We need the finger button for the centre of a circle-drawing ruler. A child looks through it to find the centre mark, then presses on it with up to 10 N while the ruler swings underneath.

Measure from the top of the sleeve that it sits on. The sleeve is clear polycarbonate, 6.3 mm outside, with a 4 mm bore 2.2 mm deep whose mouth has a 0.3 mm chamfer. The bore's floor has a 1.6 mm hole through it, and round that a pointed ridge 0.5 mm high on a 2.5 mm circle. The ruler's top face lies 0.3 mm below the datum and has a 6.5 mm hole, which the button must not pass. A thumb nut comes within 5 mm of the axis. The button must stay on for good. Yearly need: 200,000.

Clear polycarbonate suits both the sighting and the joint, since the same plastic in the sleeve lets the two be welded by ultrasound. The mould is polished and pulls straight, with the gate on the head's rim.

The head is 8 mm across. That overlaps the ruler's hole by 0.75 mm all round and stays 1 mm clear of the nut. It is 1.3 mm thick, with a 6.6 mm dish 0.3 mm deep to locate the fingertip. The head rests on the sleeve, so the press goes straight down and not into the ruler.

The pin is 3.75 mm across, an easy fit in the 4 mm bore, and 2 mm long. It stops 0.2 mm above the floor, which leaves room for melt after its end has run down over the ridge. The 0.3 mm fillet at the pin's root sits in the sleeve's chamfer, so the head can seat. A 1.6 mm hole runs right through, in line with the one below.

The model, in CadQuery:

```python
"""Pivot button. The origin is under the head."""

import cadquery as cq

DRAFT = 1  # seats, pin holes and walls under 3 high may go without
PLAY = 0.25  # round the button's pin
ROOT_R, LEAD_IN = 0.3, 0.3  # inside corners, and chamfers of pins and sockets
RULER_T = 3.5
HEAD_D, HEAD_T, HEAD_R = 8, 1.3, 0.3
DISH_D, DISH_DEPTH, DISH_R = 6.6, 0.3, 0.2
SIGHT_D = 1.6
HEAD_Z = RULER_T + 0.3  # under a finger the head stays clear of the ruler
FLOOR_Z = 1.6
PIN_D, PIN_Z = 4, FLOOR_Z + 0.2  # the pin's end leaves room for the melt

button = (
    cq.Workplane("XY")
    .circle(HEAD_D / 2)
    .extrude(HEAD_T, taper=DRAFT)
    .faces(">Z")
    .edges()
    .fillet(HEAD_R)
)

# Pin
pin = cq.Workplane("XY").circle((PIN_D - PLAY) / 2).extrude(PIN_Z - HEAD_Z)
button = button.union(pin)
button = (
    button.faces("|Z")
    .faces(">Z[-2]")
    .edges(cq.selectors.RadiusNthSelector(0))
    .fillet(ROOT_R)
)
button = button.faces("<Z").edges().chamfer(LEAD_IN)

# Finger dish and sighting hole
button = button.faces(">Z").workplane(origin=(0, 0, HEAD_T)).cboreHole(SIGHT_D, DISH_D, DISH_DEPTH)
button = (
    button.faces("|Z")
    .faces(">Z[-2]")
    .edges(cq.selectors.RadiusNthSelector(-1))
    .fillet(DISH_R)
)

result = button
```
